- Lever on top of a foam elevon, through which a servo's pushrod turns it.
- Datum: the middle of the lever's seat on the elevon; forward and up are positive.
- The hinge passes 20 mm forward and 2.7 mm up, swept 23° from square to the flight path.
- The servo arm's ball is 92 mm forward and 7.8 mm up. The arm is 9 mm long, upright at neutral, and swings 32° each way; the elevon should move about 20°.
- The rod ends in a ball on an M2 bolt, with the ball's centre 3.3 mm from the face that it bolts to, on the side toward the body.
- Below the elevon, a backing plate offers two posts for 2.2 mm screws, 9.2 mm apart across the flight path.
- Worst load: the servo stalled at 200 N mm with its arm at full swing, where the rod's lever is only 7 mm, so 29 N along the rod.
- Outdoors; 16,000 a year.

The throw settles the hole's place. The arm moves the rod 9 × sin 32° = 4.8 mm. A hole 18.3 mm above the seat stands 15.6 mm above the hinge, and the sweep and the rod's slope cut that to a lever of 13.5 mm, which gives about 20° up and 22° down. The hole is 16 mm forward, almost over the hinge, so up and down throws come out much alike. A second hole at 13.8 mm gives more throw for the same servo travel.

The blade is 2.4 mm thick and stands along the rod, so the 29 N acts parallel to it, 4.5 mm off its middle. It leans forward from a 14 mm square foot, which spreads the load and takes both screws.

I choose unfilled nylon because it bends in a knock where a brittle plastic would snap. It is injection-moulded and parted along the middle of the blade. The foot drafts away to both sides, and a slide forms the screw holes.

The part in CadQuery (millimetres):

```python
"""Horn."""

import cadquery as cq

HORN_BASE = 14
HORN_T = 2.4
HORN_FOOT = 1.6
HORN_SCREW_X = 4.6
HORN_HOLES = ((16, 18.3), (14, 13.8))  # ahead of the foot's middle, above its sole

(ahead, high), half = HORN_HOLES[0], HORN_BASE / 2

horn = (
    cq.Workplane("YZ")
    .moveTo(ahead + 2.4, high - 1.8)
    .threePointArc((ahead + 1.8, high + 2.4), (ahead - 2.1, high + 2.1))
    .lineTo(1 - half, 3)
    .lineTo(1 - half, 0.5)
    .lineTo(half - 0.5, 0.5)
    .lineTo(half - 0.5, HORN_FOOT + 1)
    .lineTo(ahead + 1, high - 6)
    .close()
    .pushPoints(HORN_HOLES)
    .circle(1.05)
    .extrude(HORN_T / 2, both=True)
)

foot = (
    cq.Workplane("YZ")
    .center(0, (HORN_FOOT + 0.05) / 2)
    .rect(HORN_BASE, HORN_FOOT + 0.05)
    .extrude(half, both=True, taper=0.6)
)

screws = (
    cq.Workplane("XY", origin=(0, 0, -1))
    .pushPoints([(-HORN_SCREW_X, 0), (HORN_SCREW_X, 0)])
    .circle(2.3 / 2)
    .extrude(4)
)

result = horn.union(foot).cut(screws)
```
